Design the piece that ties the two ends of an open toothed belt to a sliding carriage, 150 a year. Measure from the carriage's flat rear face and from the pulleys' axis height: two M3 screws come through the carriage, 8 mm apart and 2 above the axis, and a fixed wall stands 16 mm behind the face. The belt is 9 wide with 3 mm pitch and a back 1.2 thick; its middle runs 10.5 behind the face, and the root of its teeth 9.17 above the axis, teeth downward. The returning run's teeth reach up to 8 below the axis. A flat plate, held by two M3 screws 18 apart and 3.3 behind the face, presses on the belt from above. The motor can pull with 100 N.

With 100 N on the belt I want the teeth to hold, not friction alone. The top therefore carries ten grooves at 3 mm pitch, 2 wide and 1.2 deep: five for each end, 20 N a tooth. That makes the jaw 30 mm long.

The belt lies in a step 1.1 mm deep. Its back is 1.2 thick, so the plate squeezes it by 0.1 before it meets the shoulder in front, where its own screws go in.

The pull acts 10.5 mm behind the carriage, a moment of 1.05 N m. Over the jaw's 30 mm foot it loads the farther M3 screw with about 40 N, which is little.

The block is 15.2 deep, leaving 0.8 to the wall, and 14 high, leaving 4 mm over the returning teeth. At this number I mill it from 6061 plate in two set-ups, tap the edge holes in a jig, and anodise it.

The model, in OpenSCAD:

```openscad
/* X belt jaw. The teeth of the belt's two ends lie in the grooves of its step; the clamp plate squeezes their backs. */

$fn = 96;
eps = 0.01;

M3_PITCH = 0.5;
M3_CORE = 2.5;
GUIDE_H = 16;
X_BELT_PITCH = 3;  // HTD 3M
X_BELT_W = 9;
X_BELT_T = 1.2;  // the belt's back, without its teeth
X_TEETH = 20;
TOOTH = [2, 1.2];  // width and depth of a groove for a belt's tooth
CLAMP_L = 30;
CLAMP_HOLES = 18;
BELT_SQUEEZE = 0.1;

// Radius over the teeth of a timing pulley: the belt's cords lie an eighth of a pitch further out.
function tip_radius(teeth, pitch) = teeth * pitch / (2 * PI) - 0.127 * pitch;

X_BELT_Y = -5.5;
JAW_H = 12;
JAW_SCREWS = [[-4, 0, 2], [4, 0, 2]];

X_BELT_GAP = X_BELT_T - BELT_SQUEEZE;
X_BELT_TOP = tip_radius(X_TEETH, X_BELT_PITCH) + X_BELT_GAP;
JAW_CLAMP_Y = GUIDE_H + X_BELT_Y - X_BELT_W / 2 - 2.7;

depth = GUIDE_H - 0.8;
step = GUIDE_H + X_BELT_Y - X_BELT_W / 2 - 0.2;

// An M3 thread and its core hole with a drill point, from the origin along +z.
module tap_blind(depth) {
    core_depth = depth + 2 * M3_PITCH;
    rotate_extrude()
        polygon([
            [0, -eps],
            [3 / 2, -eps],
            [3 / 2, depth],
            [M3_CORE / 2, depth],
            [M3_CORE / 2, core_depth],
            [0, core_depth + 0.3 * M3_CORE]
        ]);
}

// Across a belt clamp; each ends on the x axis and runs along y.
module tooth_grooves(pitch, length, clamp = CLAMP_L) {
    width = TOOTH[0];
    count = floor(clamp / pitch);
    translate([0, 0, -TOOTH[1]])
        linear_extrude(TOOTH[1] + eps)
            for (k = [0 : count - 1])
                translate([(k - (count - 1) / 2) * pitch, 0])
                    hull()
                        for (y = [width / 2, length - width / 2])
                            translate([0, y]) circle(d = width);
}

difference() {
    translate([-CLAMP_L / 2, 0, X_BELT_TOP - JAW_H - 2])
        cube([CLAMP_L, depth, JAW_H + 2]);

    translate([-CLAMP_L / 2 - eps, step, X_BELT_TOP - X_BELT_GAP])
        cube([CLAMP_L + 2 * eps, depth - step + eps, X_BELT_GAP + eps]);

    translate([0, step + 0.1, X_BELT_TOP - X_BELT_GAP])
        tooth_grooves(X_BELT_PITCH, 2 * X_BELT_W);

    for (p = JAW_SCREWS)
        translate(p) rotate([-90, 0, 0]) tap_blind(7);

    for (x = [-CLAMP_HOLES / 2, CLAMP_HOLES / 2])
        translate([x, JAW_CLAMP_Y, X_BELT_TOP]) rotate([180, 0, 0]) tap_blind(7.5);
}
```
